- One side of a busway joint: bridges two steel housings and lets one slide as the conductors warm.
- Datum: joint bolt axis, y toward the housing ahead. Both housings end 90 mm from it. Their webs are flush with the joint's stack, between shelves 82 mm apart.
- M6 threads in the webs: ahead at y = 105 and 145, behind at y = -105 and -145, all at z = ±18.
- The housing behind moves 1 mm in and 4.5 mm out.
- M12 bolt with 40 kN, on a spring disc 70 mm across. On one side its nut, 74 x 25 mm, must not turn.
- An earth braid needs an M6 thread at y = -75, z = 0.
- The joint is pushed onto the housing behind blind.
- Room outward from the webs: 21 mm.
- 4,000 a year.

A channel lying against the webs, flanges outward, does all of this in one piece. It is 2 mm DC01, laser-cut, folded and painted, with the earth faces masked.

The channel is 80 mm high and so has 1 mm to each shelf. Inside, the flanges are 76 mm apart. The spring disc fits between them, and the nut is trapped, since its diagonal is 78 mm.

Ahead, four round 6.6 mm holes fix the plate. Behind, four slots 12.1 mm long give the 5.5 mm of travel.

Behind the flanges the web runs on as a flat tongue, 70 mm high. Its last 16 mm bends out by 15 degrees and stands 4 mm off at the tip, with its corners cut off, so it finds the housing's web when pushed on blind.

The braid's thread is a clinch nut, because 2 mm of sheet is too thin to tap for M6.

CAD program (CadQuery, mm):

```python
"""Tie plate. The side of a joint pack. Its flared tongue finds the side channel of the length behind, and slides there as the bars grow."""

import math
import cadquery as cq

THIN = 1.5  # housing sheet; mild steel is folded to an inside radius of one thickness
THICK = 2  # box and tie plates
CLEAR_M6 = 6.6
CLEAR_M12 = 13.5
CLINCH_M6 = 8.7
BAR_T = 6.35
BAR_H = 80
BAR_PITCH = 20
WAYS = [(k - 1.5) * BAR_PITCH for k in range(4)]  # the fourth way, for a neutral, stays empty
WRAP = 1  # glass and polyester tape, class B
LINER = 1.5  # glass-polyester between a bar's edge and the steel, class B
SPLICE_T = 3  # two copper plates a phase: 480 mm2, and 240 beside the hole
BARRIER_T = BAR_PITCH - BAR_T - 2 * SPLICE_T
BLOCK_T = 16
TIE_EDGE, TIE_PLAY = 80, 1
TIE_FRONT, TIE_BACK, TIE_TONGUE, TIE_TONGUE_H = 158, 102, 165, 70  # from the joint bolt: the flanges' ends, and the flat tongue's
TIE_NOSE_L, TIE_NOSE_H, TIE_NOSE_ANGLE = 16, 50, 15
TIE_SCREW_YS, WEB_SCREW_Z = (105, 145), 18
SLIP_IN, SLIP_OUT = 1, 4.5  # travel of a joint on the housing behind it; at full load the bars outgrow the housing by 2.8
BRAID_YS = (75, 215)
PLATE_Z = BAR_H / 2 + WRAP + LINER  # inner face of top and bottom plate
WEB_X = WAYS[-1] + BAR_PITCH / 2 + BARRIER_T / 2 + BLOCK_T  # outer face of the side channels
SIDES = (-1, 1)


def slip_slots(screws, width):
    """Middles, length and width of the slots in which a joint slides on these screws (y, z)."""
    return [(y + (SLIP_IN - SLIP_OUT) / 2, z) for y, z in screws], SLIP_IN + SLIP_OUT + width, width


def channel_block(x, half_height, radius):
    """A block from x to the flanges' edges, rounded along its two web corners."""
    return (
        cq.Workplane("XY", origin=(x, -TIE_BACK, -half_height))
        .box(TIE_EDGE - x, TIE_BACK + TIE_FRONT, 2 * half_height, centered=False)
        .edges("|Y and <X")
        .fillet(radius)
    )


TIE_Z = PLATE_Z - THIN - TIE_PLAY - THICK / 2
TIE_SCREWS = [(y, s * WEB_SCREW_Z) for y in TIE_SCREW_YS for s in SIDES]
SLIP_SCREWS = [(-y, z) for y, z in TIE_SCREWS]
BRAID_ON_TIE = (-BRAID_YS[0], 0)
TIE_NOSE = math.radians(TIE_NOSE_ANGLE)
TONGUE_X = WEB_X + THICK / 2
NOSE_CHAMFER = (TIE_TONGUE_H - TIE_NOSE_H) / 2

channel = channel_block(WEB_X, TIE_Z + THICK / 2, 2 * THICK).cut(
    channel_block(WEB_X + THICK, TIE_Z - THICK / 2, THICK)
)

# the tongue's section, with the middle of its tip and the mitre at its bend
tip_x = TONGUE_X + TIE_NOSE_L * math.sin(TIE_NOSE)
tip_y = -TIE_TONGUE - TIE_NOSE_L * math.cos(TIE_NOSE)
dx, dy = THICK / 2 * math.cos(TIE_NOSE), THICK / 2 * math.sin(TIE_NOSE)
mitre = THICK / 2 * math.tan(TIE_NOSE / 2)
outer_bend = (WEB_X, -TIE_TONGUE - mitre)
inner_bend = (WEB_X + THICK, -TIE_TONGUE + mitre)

tongue = (
    cq.Workplane("XY")
    .polyline([
        (WEB_X, -TIE_BACK),
        outer_bend,
        (tip_x - dx, tip_y - dy),
        (tip_x + dx, tip_y + dy),
        inner_bend,
        (WEB_X + THICK, -TIE_BACK),
    ])
    .close()
    .extrude(TIE_TONGUE_H / 2, both=True)
    .edges(cq.selectors.NearestToPointSelector((*outer_bend, 0)))
    .fillet(2 * THICK)
    .edges(cq.selectors.NearestToPointSelector((*inner_bend, 0)))
    .fillet(THICK)
    .faces("<Y")
    .edges("not |Z")
    .chamfer(NOSE_CHAMFER)
)

web = cq.Workplane("YZ", origin=(WEB_X, 0, 0))
slip_spots, slip_length, slip_width = slip_slots(SLIP_SCREWS, CLEAR_M6)

result = (
    channel.union(tongue)
    .cut(web.pushPoints(TIE_SCREWS).circle(CLEAR_M6 / 2).extrude(THICK))
    .cut(web.pushPoints(slip_spots).slot2D(slip_length, slip_width).extrude(THICK))
    .cut(web.pushPoints([BRAID_ON_TIE]).circle(CLINCH_M6 / 2).extrude(THICK))
    .cut(web.circle(CLEAR_M12 / 2).extrude(THICK))
)
```
